A wafer coater's spindle turns the chuck at up to 10,000 rpm and carries its vacuum. Heights from the mounting plate's top.

- Bearings, bore 12 mm: 2 to 10 and 67 to 75. Each inner ring needs a shoulder on the side towards the other bearing.
- Pulley, bore 10: −29.5 to −9.5, two opposite M4 set screws at −13. Belt: 120 N at −23, peak torque 0.9 N m.
- Vacuum seal for an 8 mm shaft: −37.4 to −32.4. The chamber's floor is at −44.7.
- Lip seal for a 12 mm shaft: 86 to 91. Leakage must be flung into a gutter between 80 and 86.
- Driver disc, bore 10: pressed on from 92 to 97, and replaceable from above without loading the bearings.
- Chuck, bore 10, its mouth flared from 10 at 98.5 to 11.2 at 97: pushed on by hand from 97 to 106, airtight by a 1.5 mm O-ring.
- Resist and solvents may enter the vacuum passage.

Yearly need: 300.

Seals run on this shaft and solvent passes through it, so it is 17-4PH, a stainless steel hard enough for ground seal tracks. It is gun-drilled 3.5 mm, turned, ground between centres and balanced.

The middle stays at 15.875 mm, the size of the ground bar, and forms both bearing shoulders. From there the diameters step down, so every part slides freely to its own seat. The upper bearing passes the 11.97 mm seal track before its 12.005 mm seat; the driver passes the 9.97 mm nose before its 10.02 mm seat. Narrow reliefs let the grinding wheel run out.

The belt bends the shaft most at the lower bearing, in the 11.6 mm relief: 120 × 29 / 152 = 23 MPa, which is little.

Details follow the neighbours. Two flats take the set screws, so their marks don't jam the pulley. A groove at 82.5 mm throws leakage into the gutter. The nose has the O-ring's groove and an M4 thread, by which a screw draws the driver on against the shaft itself.

The part in FreeCAD (millimetres):

```python
"""Spindle."""

import math

import FreeCAD as App
import Part
from FreeCAD import Vector

DOWN = Vector(0, 0, -1)
UP = Vector(0, 0, 1)
FAR = 500
EDGE = 0.5
GLAND_W = 2
GLAND_DEEP = 1.2
SLIP = 0.03
BEARING_BORE = 12
BEARING_W = 8
LOWER_BEARING = 2
UPPER_BEARING = 67
LOWER_SHOULDER, UPPER_FACE = LOWER_BEARING + BEARING_W, UPPER_BEARING + BEARING_W
HOUSING_H = 91
DAM_TOP = 81.5
PULLEY_TOP = -9.5
PULLEY_HUB = 7
PULLEY_BORE = 10
SET_SCREW_Z = PULLEY_TOP - PULLEY_HUB / 2
SPINDLE_D, SPINDLE_BORE, SPINDLE_TOP, SPINDLE_END, TAIL_D, TAIL_TOP = 15.875, 3.5, 105.5, -41, 8, -31
DRIVER_T = 5
DRIVER_Z = HOUSING_H + 1
NOSE_BORE = 10
DRIVER_TIGHT = 0.02
DRIVER_TOP = DRIVER_Z + DRIVER_T
SEAT_D, LAND_D, PULLEY_SEAT_D = BEARING_BORE + 0.005, BEARING_BORE - SLIP, PULLEY_BORE - 0.02  # the bearings' seats are k5
DRIVER_SEAT_D, NOSE_D = NOSE_BORE + DRIVER_TIGHT, NOSE_BORE - SLIP
SPINDLE_TAIL = [(TAIL_D - 1.2, SPINDLE_END), (TAIL_D, SPINDLE_END + 1.6), (TAIL_D, TAIL_TOP), (PULLEY_SEAT_D - 0.6, TAIL_TOP), (PULLEY_SEAT_D, TAIL_TOP + EDGE),
                (PULLEY_SEAT_D, PULLEY_TOP), (11.8, PULLEY_TOP), (11.8, 0), (SEAT_D, 1), (SEAT_D, LOWER_SHOULDER), (SPINDLE_D, LOWER_SHOULDER)]
SPINDLE_NOSE = [(NOSE_D - 1, SPINDLE_TOP), (NOSE_D, SPINDLE_TOP - 1), (NOSE_D, DRIVER_TOP + 1), (DRIVER_SEAT_D, DRIVER_TOP), (DRIVER_SEAT_D, DRIVER_Z), (LAND_D - 0.4, DRIVER_Z),
                (LAND_D, DRIVER_Z - EDGE), (LAND_D, UPPER_FACE + 2), (SEAT_D, UPPER_FACE + 1), (SEAT_D, UPPER_BEARING), (SPINDLE_D, UPPER_BEARING)]
RELIEF_W, CENTRE_D = 1.3, 4.5
TAIL_RELIEFS = [(7.6, TAIL_TOP - RELIEF_W), (9.6, PULLEY_TOP - RELIEF_W), (11.6, LOWER_SHOULDER - RELIEF_W)]  # run-outs of the grinding wheel
NOSE_RELIEFS = [(9.6, DRIVER_Z), (11.6, UPPER_BEARING)]
THROWER, DRAW_THREAD = (11, DAM_TOP + 1), (4, 8)  # a groove's root and height; size and depth of the thread in the nose
NOSE_RING_Z = DRIVER_TOP + 3.5
NOSE_GROOVE_D = NOSE_BORE - 2 * GLAND_DEEP
FLAT_X, FLAT_W = 4.5, 4.2


def turned(*corners):
    """A half section through corners (diameter, z), revolved about Z."""
    points = [Vector(d / 2, 0, z) for d, z in corners]
    face = Part.Face(Part.makePolygon(points + points[:1]))
    return face.revolve(Vector(0, 0, 0), UP, 360)


def groove(root, z, width):
    """What an outside groove takes away, from z upward."""
    return turned((root, z), (FAR, z), (FAR, z + width), (root, z + width))


spindle = turned((SPINDLE_BORE, SPINDLE_END), *SPINDLE_TAIL, *reversed(SPINDLE_NOSE), (SPINDLE_BORE, SPINDLE_TOP))
for root, z in [*TAIL_RELIEFS, *NOSE_RELIEFS, THROWER]:
    spindle = spindle.cut(groove(root, z, RELIEF_W))
spindle = spindle.cut(groove(NOSE_GROOVE_D, NOSE_RING_Z - GLAND_W / 2, GLAND_W))

# centres for grinding
centre_depth = CENTRE_D / 2 / math.tan(math.radians(60 / 2))
for z, way in [(SPINDLE_TOP, DOWN), (SPINDLE_END, UP)]:
    spindle = spindle.cut(Part.makeCone(CENTRE_D / 2, 0, centre_depth, Vector(0, 0, z), way))

# a screw in this thread draws the driver on, with no load on the bearings
spindle = spindle.cut(Part.makeCylinder(DRAW_THREAD[0] / 2, DRAW_THREAD[1], Vector(0, 0, SPINDLE_TOP), DOWN))

# flats for the set screws
for x in (-FLAT_X - 2, FLAT_X):
    spindle = spindle.cut(Part.makeBox(2, PULLEY_BORE, FLAT_W, Vector(x, -PULLEY_BORE / 2, SET_SCREW_Z - FLAT_W / 2)))

result = spindle.removeSplitter()
Part.show(result)
```
